Each joint of a walking robot turns on a driven horn at one side and on this plain bearing at the other. Heights are from the floor of the seat it stands in, in mm.

- Seat: 8.1 across, 0.7 deep, fixed to the drive.
- A bracket's anodised aluminium arm, 1.9 thick with an 8.3 bore, lies from 1.1 to 3.0. It turns on this part and must keep 0.4 free on its outer side.
- The part keeps the arm from coming off outward.
- An M3 button-head screw on the axis clamps it to the drive; the head is 5.7 across and 1.65 high.
- Load: 25 N radial, swinging to and fro, up to 200° in all. No grease.
- 5,400 a year.

Dry swinging on anodised aluminium suits acetal, and 5,400 equal rings a year are enough for a small mould, parted under the flange.

The barrel is 7.95 mm across, 0.35 mm less than the arm's bore, and 3.4 mm long. The screw can then be tightened fully: it clamps the bush to its seat, while the flange stands 0.4 mm off the arm. The corner under the flange is sharp, so that the arm has all of that gap: a 0.5 mm fillet would start at 2.9, below the arm's outer face at 3.0, and the bore's edge would meet it after about 0.3 mm when the arm is centred, and at once where the load presses the arm against the barrel. The screw's force passes down inside the barrel, so the corner carries little. The load spreads over 7.95 × 1.9 mm, about 1.7 MPa.

The flange is 13.5 mm across, so it overlaps the bore by 2.6 mm all round. It is 2.8 mm thick, with a recess of 6.2 × 1.2 mm that sinks most of the screw's head.

Barrel, flange and bore have slight draft, and a bevel at the barrel's end leads it through the arm into the seat.

The part in build123d (millimetres):

```python
"""Idler bush."""

from build123d import *

PLATE_T = BRACKET_T = BEND_R = 1.9  # stock gauge
BUSH_D, BUSH_PILOT, BUSH_BORE = 7.95, 0.7, 3.2
FLANGE_D, FLANGE_T, RECESS_D, RECESS_H = 13.5, 2.8, 6.2, 1.2
END_PLAY = 0.4
BUSH_L = BUSH_PILOT + BRACKET_T + 2 * END_PLAY

taper, top = 0.05, BUSH_L + FLANGE_T
with BuildPart() as bush:
    with BuildSketch(Plane.XZ) as section:
        Polygon((BUSH_BORE / 2, 0), (BUSH_D / 2 - 0.35, 0), (BUSH_D / 2 - taper, 0.3), (BUSH_D / 2, BUSH_L), (FLANGE_D / 2, BUSH_L), (FLANGE_D / 2 - taper, top),
                (RECESS_D / 2 + taper, top), (RECESS_D / 2, top - RECESS_H), (BUSH_BORE / 2 + 2 * taper, top - RECESS_H), align=None)
        fillet(section.vertices().group_by(Axis.Y)[-1].sort_by(Axis.X)[-1], 1.5)
        # the corner under the flange stays sharp: a fillet would take up the arm's END_PLAY
        fillet(section.vertices().sort_by_distance((RECESS_D / 2, top - RECESS_H))[0], 0.25)
    revolve(axis=Axis.Z)

result = bush.part
```
